The fixed body of a small motorised slide bolts from above to a plate by four M2 cap screws on a 30 mm square. From the square's centre on the plate (x, y, z; travel along y), a 7.5 mm rail sits at z 3, screwed from below at (0, ±12) and (0, ±22), under a 20 mm carriage; this carries a 36 mm wide table, its underside at z 10, with M2 threads on the same 30 mm square; a 4 × 12 mm read head, set sideways to its gap, stands at (−12.8, −5.6), screwed 4 mm either side. A motor spans x 11–27.4 within y ±11.5 and x 18.9–29.3 over y 6.3–19.9, with M2 screws at (22.1, 15) and (26.1, 15), and two M3 screws at y ±2.2, z 5.5 press it with 10 N; a board on M1.6 screws at (20.7, ±22.3, 7.8), a cover on M2 screws at (24.65, ±22.3, 9.7) and a 2.5 mm cable's grommet at (27.9, −23.1) follow; clean-room air, 300 yearly.

Many seats must agree in height and position, so I mill the body from 6061 bar and cut them all from above in one holding. Black anodising suits clean-room wiping. At 300 a year, a casting die isn't worth its price.

A 22.5 mm wide channel, open at both ends, leaves a 3 mm floor for the rail. The screws from below have 2.4 mm holes, so rail and read head can shift before tightening. Their heads sink 1.8 mm and bear on 1.2 mm of floor. A window in the side wall gives access to the read head's gap.

The outer wall is 1 mm thick beside the motor, but 3 mm at the two M3 screws, to give them thread. A duct 2 mm deep takes the read head's leads under the rail to the board. The cable's way is slanted by 14° to pass the cover screw, with a closed seat for the grommet.

The mounting heads seat at z 5.8, sunk well below the top.

The part in FreeCAD (millimetres):

```python
"""Base."""

import math

import FreeCAD as App
import Part
from FreeCAD import Vector

LENGTH = 52
TRAVEL = 30
CORNER_R = 1
EDGE = 0.2  # broken edges
GAP = 0.3  # between the table and what stands still
SIDES = (-1, 1)
M3, M2, M1_6 = 3, 2, 1.6
CORE = {M3: 2.5, M2: 1.6, M1_6: 1.25}
CLEAR = {M2: 2.2, M1_6: 1.8}
FLOOR_Z = 3
RACE_Z = 5.5
RAIL_W = 7.5
RAIL_SCREWS = [(0, y) for y in (-22, -12, 12, 22)]
CARRIAGE_W = 20
RACE_GAP = 0.7
RACE_X = (RAIL_W + RACE_GAP) / 2
TABLE_W = 36
TABLE_Z = 10


def corners(across, along):
    return [(i * across / 2, j * along / 2) for i, j in ((-1, -1), (1, -1), (1, 1), (-1, 1))]


MOUNT_SQUARE = 30
MOUNT_HOLES = corners(MOUNT_SQUARE, MOUNT_SQUARE)
BASE_W, BASE_H = 49, TABLE_Z - GAP
LEFT = -TABLE_W / 2
RIGHT = LEFT + BASE_W
WALL = 1
CHANNEL_X = (-10.5, 12)
WINDOW_Y = (-6.5, 11.7)
WINDOW_HOLE = (-12.5, 9)
MOUNT_BORE_D, MOUNT_SEAT_Z = 4.2, 5.8  # M2 cap screws on the table's own square, so two stages stack
COVER_W = BASE_W - TABLE_W - GAP
COVER_X = RIGHT - COVER_W / 2
COVER_SCREW_Y = 22.3
COVER_THREAD, COVER_DRILLED = 5.6, 7
POCKET_R = 1.8
ROOM_X, ROOM_L, ROOM_R = (RIGHT - COVER_W, RIGHT - WALL), 41, 1.3  # the compartment
BOSS_X, BOSS_L = RIGHT - M3, 9.4  # the wall is thick at the preload screws
MOTOR_BAY_L = 24
NOTCH_X, NOTCH_W, NOTCH_Z = 27, 3, 6.1
NOTCH_DEPTH = 2
CABLE_SLANT = 14
CABLE_WAY_W = 2.7
GROMMET_L = 4.6
GROMMET_AT, GROMMET_Z, GROMMET_SEAT_W = (27.9, -23.1), 5, 3.3
STRIP = (1, TRAVEL + 4, 3.6)
TIP_H = 1.5
PLATE_W = 8
TIP_X = CARRIAGE_W / 2 + STRIP[0] + TIP_H
PLATE_X = TIP_X + PLATE_W / 2
HOLDER_T = 4
HOLDER_Z = RACE_Z - HOLDER_T / 2
FOOT_X = (3.5, 11.7)
HOLDER_SCREWS = [(PLATE_X + sum(FOOT_X) / 2 + side * 2, 15) for side in SIDES]
SPRING_Y = 2.2
BOARD_X = 20.7
BOARD_Z = HOLDER_Z + HOLDER_T + GAP
EAR_W = 4
BOARD_SCREWS = [(0, side * COVER_SCREW_Y) for side in SIDES]
BOARD_THREAD = 4
BOARD_DRILLED = 5.4
EARS_L = 2 * COVER_SCREW_Y + EAR_W
HEAD_AT = (-12.8, -5.6)
HEAD_SCREWS = [(0, -4), (0, 4)]
UNDER_SCREWS = RAIL_SCREWS + [(HEAD_AT[0], HEAD_AT[1] + y) for _, y in HEAD_SCREWS]
UNDER_HOLE_D = 2.4
UNDER_BORE_D = 4.4
UNDER_SEAT_Z = 1.8
HEAD_BAY_CORNER = (-16.2, -12)
DUCT_W, DUCT_Z, DUCT_END = 2.6, 1, (26, -11)
UP, DOWN = Vector(0, 0, 1), Vector(0, 0, -1)


def span(size):
    return -size / 2, size / 2


def patch(xs, ys, radius=0):
    """A rectangle between two x and two y."""
    x0, x1 = sorted(xs)
    y0, y1 = sorted(ys)
    if not radius:
        points = [Vector(x0, y0, 0), Vector(x1, y0, 0), Vector(x1, y1, 0), Vector(x0, y1, 0)]
        return Part.Face(Part.makePolygon(points + points[:1]))
    r = radius
    return Part.Face(Part.Wire([
        Part.makeLine(Vector(x0 + r, y0, 0), Vector(x1 - r, y0, 0)),
        Part.makeCircle(r, Vector(x1 - r, y0 + r, 0), UP, 270, 360),
        Part.makeLine(Vector(x1, y0 + r, 0), Vector(x1, y1 - r, 0)),
        Part.makeCircle(r, Vector(x1 - r, y1 - r, 0), UP, 0, 90),
        Part.makeLine(Vector(x1 - r, y1, 0), Vector(x0 + r, y1, 0)),
        Part.makeCircle(r, Vector(x0 + r, y1 - r, 0), UP, 90, 180),
        Part.makeLine(Vector(x0, y1 - r, 0), Vector(x0, y0 + r, 0)),
        Part.makeCircle(r, Vector(x0 + r, y0 + r, 0), UP, 180, 270),
    ]))


def slot(start, end, width):
    """A slot between the centres of its two round ends."""
    along = (end - start).normalize() * (width / 2)
    side = Vector(-along.y, along.x, 0)
    outline = [
        Part.LineSegment(start - side, end - side),
        Part.Arc(end - side, end + along, end + side),
        Part.LineSegment(end + side, start + side),
        Part.Arc(start + side, start - along, start - side),
    ]
    return Part.Face(Part.Wire([curve.toShape() for curve in outline]))


def cable_way(length, width):
    """A slot along the cable, about the grommet's middle."""
    angle = math.radians(90 - CABLE_SLANT)
    reach = Vector(math.cos(angle), math.sin(angle), 0) * ((length - width) / 2)
    middle = Vector(*GROMMET_AT, 0)
    return slot(middle - reach, middle + reach, width)


def duct(width):
    return slot(Vector(*HEAD_AT, 0), Vector(*DUCT_END, 0), width)


def counter_bore(at, way, radius, bore_radius, bore_depth, depth=LENGTH):
    """A stepped hole from a point; it goes right through unless a depth is given."""
    hole = Part.makeCylinder(radius, depth, at, way)
    return hole.fuse(Part.makeCylinder(bore_radius, bore_depth, at, way))


BASE_OUTLINE = patch((LEFT, RIGHT), span(LENGTH), CORNER_R)
ROOM = patch(ROOM_X, span(ROOM_L), ROOM_R)
END_BAYS = [patch(ROOM_X, (side * BOSS_L / 2, side * ROOM_L / 2), ROOM_R) for side in SIDES]
EAR_SEATS = patch((ROOM_X[0], BOARD_X + EAR_W / 2 + EDGE), span(EARS_L + 2 * GAP), ROOM_R)
HEAD_BAY = patch((HEAD_BAY_CORNER[0], -RACE_X), (HEAD_BAY_CORNER[1], 0), POCKET_R)
MOTOR_BAY = patch((RACE_X, BOSS_X), span(MOTOR_BAY_L), POCKET_R)
NOTCH = patch([NOTCH_X + x for x in span(NOTCH_W)], (-LENGTH / 2 - NOTCH_W, NOTCH_DEPTH - LENGTH / 2), ROOM_R)
CABLE_WAY, GROMMET_SEAT = cable_way(2 * GROMMET_L, CABLE_WAY_W), cable_way(GROMMET_L, GROMMET_SEAT_W)

base = BASE_OUTLINE.extrude(Vector(0, 0, BASE_H))
base = base.makeChamfer(EDGE, [e for e in base.Edges if e.CenterOfMass.z > BASE_H - EDGE])

channel = patch(CHANNEL_X, span(LENGTH))
window = patch((LEFT, 0), WINDOW_Y)
for floor, outlines in (
    (FLOOR_Z, [channel, window, HEAD_BAY, MOTOR_BAY, *END_BAYS]),
    (BOARD_Z, [ROOM, EAR_SEATS]),
    (NOTCH_Z, [NOTCH, CABLE_WAY]),
    (GROMMET_Z, [GROMMET_SEAT]),
    (DUCT_Z, [duct(DUCT_W)]),
):
    for outline in outlines:
        base = base.cut(outline.translated(Vector(0, 0, floor)).extrude(Vector(0, 0, BASE_H)))
    base = base.removeSplitter()

holes = []
for x, y in MOUNT_HOLES:
    holes.append(counter_bore(Vector(x, y, BASE_H), DOWN, CLEAR[M2] / 2, MOUNT_BORE_D / 2, BASE_H - MOUNT_SEAT_Z))
for side in SIDES:
    at = Vector(COVER_X, side * COVER_SCREW_Y, BASE_H)
    holes.append(counter_bore(at, DOWN, CORE[M2] / 2, M2 / 2, COVER_THREAD, COVER_DRILLED))
for x, y in [WINDOW_HOLE, *HOLDER_SCREWS]:
    holes.append(Part.makeCylinder(M2 / 2, LENGTH, Vector(x, y, BASE_H), DOWN))
for x, y in BOARD_SCREWS:
    at = Vector(BOARD_X + x, y, BOARD_Z)
    holes.append(counter_bore(at, DOWN, CORE[M1_6] / 2, M1_6 / 2, BOARD_THREAD, BOARD_DRILLED))
for side in SIDES:
    holes.append(Part.makeCylinder(M3 / 2, RIGHT - BOSS_X, Vector(BOSS_X, side * SPRING_Y, RACE_Z), Vector(1, 0, 0)))
for x, y in UNDER_SCREWS:
    holes.append(counter_bore(Vector(x, y, 0), UP, UNDER_HOLE_D / 2, UNDER_BORE_D / 2, UNDER_SEAT_Z))
for hole in holes:
    base = base.cut(hole)

result = base.removeSplitter()
Part.show(result)
```
